- Holds a microplate reader's moving stage still in transport. In use it must free the stage, stay with the instrument, and keep its socket shut against light.
- Worked by hand, and easily noticed before switching on.
- It sits inside the housing, under an opaque access door. The power switch is outside, on the front, in a well 38 × 26 mm.
- Datum: the deck's top face, on the socket's axis. The socket is an M12 × 1 thread through the 6 mm deck.
- The carrier's top lies 75 mm below the datum. It is 7 mm thick, with a 4.5 mm hole in line with the socket when the stage is at its end stops.
- On the way down, 51 to 54 mm below the datum, is a heated plate with a slot 12 mm wide.
- Load: allow 100 N sideways at the carrier, about 8 g on a 1.3 kg stage.
- One per instrument, 800 a year.

One piece does both jobs by being turned over. A knurled knob, 20 mm across, has an M12 × 1 thread on each side. One side ends in a short plug that closes the socket in use; the other carries the rod that pins the carrier.

The rod is 10 mm in diameter, so it passes freely through the M12 × 1 socket. With 100 N at the carrier, some 70 mm below the thread, it sees 100 × 70 / 98 = 71 MPa, well within 6061-T6. It ends 1 mm above the carrier, so the knob seats on the deck first. A 4 mm tip goes 5 mm into the hole, with 0.25 mm of play all round and a chamfer to find it. Its stress is about 100 × 3.5 / 6.3 = 56 MPa.

Under the knob, a 2 mm relief lets each thread screw right home. The part is round throughout, so it is turned from bar. Red anodising makes it noticed, but only with the access door open. With the door shut the lock is hidden, and colour alone would fail the need to be noticed before switching on. So whenever the lock is set for transport, the power switch is turned off and a red label, 50 × 36 mm, is stuck over its well. The label laps the well's rim by at least 5 mm, must be peeled off to reach the switch, and says that the lock under the access door is to be turned over first. Its adhesive is removable, and spare labels go with each instrument for later moves.

CAD program (build123d, mm):

```python
"""Shipping lock. Stowed: its short end plugs the deck. Turned over and screwed home, its tip pins the carrier in X and Y."""

from build123d import *

PLATE_T = 6
BAR_H = 100
BASE = 107  # top of the base plate; the chamber lies between it and the deck
UNDER_DECK = BASE + BAR_H
DECK = UNDER_DECK + PLATE_T
CARRIER_Z = 131
CARRIER_T = 7
LOCK_TIP = 4
LOCK_ROD = 10
LOCK_KNOB = (20, 10)
LOCK_THREAD = 7
RELIEF = (10.6, 2)
LOCK_L = DECK - CARRIER_Z - CARRIER_T - 1
FERRULE = 12
UP = (Align.CENTER, Align.CENTER, Align.MIN)
FACING = {"+z": (0, 0, 0), "-z": (180, 0, 0), "+x": (0, 90, 0), "-x": (0, -90, 0), "+y": (-90, 0, 0), "-y": (90, 0, 0)}


def disc(d, z0, z1, mode=Mode.ADD):
    with Locations((0, 0, z0)):
        Cylinder(d / 2, z1 - z0, align=UP, mode=mode)


d, high = LOCK_KNOB
with BuildPart() as lock:
    disc(d, 0, high)  # knurled
    for frame in (Location((0, 0, 0), FACING["-z"]), Pos(0, 0, high)):
        with Locations(frame):
            disc(RELIEF[0], 0, RELIEF[1])
            disc(FERRULE, RELIEF[1], LOCK_THREAD)
    disc(LOCK_ROD, high + LOCK_THREAD, high + LOCK_L)
    disc(LOCK_TIP, high + LOCK_L, high + LOCK_L + 6)
    chamfer([rim for rim in lock.edges().filter_by(GeomType.CIRCLE) if round(rim.arc_center.Z) in (-LOCK_THREAD, high + LOCK_L + 6)], 0.8)

result = lock.part
```
